Two brass charging bars sit on the outside of a robot's 2 mm aluminium skirt and must be insulated from it at 29.2 V and 10 A. Each bar is 102 mm long and 12 mm high; they lie level, 30 mm apart between centres, with M4 threads in their backs 32 mm either side of the middle. Taking the skirt's inner face as zero, the bars' backs must stand 2.5 mm outward. A dock's sprung contacts press on them with up to 40 N in total. The skirt may be cut to suit, and is wiped with wet cloths. 200 a year are wanted.

The bars need plastic behind them and round their edges, and the dock's push must not drive the block out of the skirt. I mill one block from flame-retardant, glass-filled PBT plate, since contacts at 10 A can warm up if they wear.

A pad of 108 × 48 mm passes through the skirt and stands 0.5 mm proud, so no bar touches paint. It leaves 3 mm of plastic beyond each bar's ends and outer edges. Behind the skirt a 132 × 58 mm flange, 5 mm thick, covers the opening's edge.

Four 4.5 mm holes let screws reach the bars from inside, so no live screw head shows. Two 3.4 mm holes, 120 mm apart, go over studs in the skirt. At 40 N in the middle of that span, 48 × 7.5 mm of section sees under 3 MPa.

CAD program (build123d, mm):

```python
"""Contact block. Insulates the charging bars from the skirt; z = 0 is the skirt's inner face."""

from build123d import *

SKIRT_T = 2
BAR_PITCH = 30
BLOCK_PAD, BLOCK_FLANGE, BLOCK_T, BLOCK_PROUD = (108, 48), (132, 58), 5, 0.5
BLOCK_STUD_X, BAR_SCREW_X = 60, 32
CLEAR = {3: 3.4, 4: 4.5, 5: 5.5, 6: 6.6, 8: 9}
SIDES = (-1, 1)
STANDING = (Align.CENTER, Align.CENTER, Align.MIN)
CUT = Mode.SUBTRACT


def corners(x, y, about=(0, 0)):
    return [(about[0] + i * x, about[1] + j * y) for i in SIDES for j in SIDES]


def pair(x, y=0):
    return [(-x, y), (x, y)]


def slab(length, width, z0, z1, at=((0, 0),), r=0, plane=Plane.XY, mode=Mode.ADD):
    with BuildSketch(plane.offset(z0), mode=Mode.PRIVATE) as outline:
        with Locations(*at):
            RectangleRounded(length, width, r) if r else Rectangle(length, width)
    extrude(outline.sketch, z1 - z0, dir=plane.z_dir, mode=mode)


def rounds(d, z0, z1, at=((0, 0),), plane=Plane.XY, mode=Mode.ADD):
    with Locations(*[plane.location * Pos(x, y, z0) for x, y in at]):
        Cylinder(d / 2, z1 - z0, align=STANDING, mode=mode)


def holes(d, z0, z1, at=((0, 0),), plane=Plane.XY):
    rounds(d, z0, z1, at, plane, CUT)


BAR_HOLES = corners(BAR_SCREW_X, BAR_PITCH / 2)

with BuildPart() as part:
    slab(*BLOCK_FLANGE, -BLOCK_T, 0, r=4)
    slab(*BLOCK_PAD, 0, SKIRT_T + BLOCK_PROUD, r=4)
    holes(CLEAR[4], -BLOCK_T, SKIRT_T + BLOCK_PROUD, BAR_HOLES)
    holes(CLEAR[3], -BLOCK_T, 0, pair(BLOCK_STUD_X))

result = part.part
```
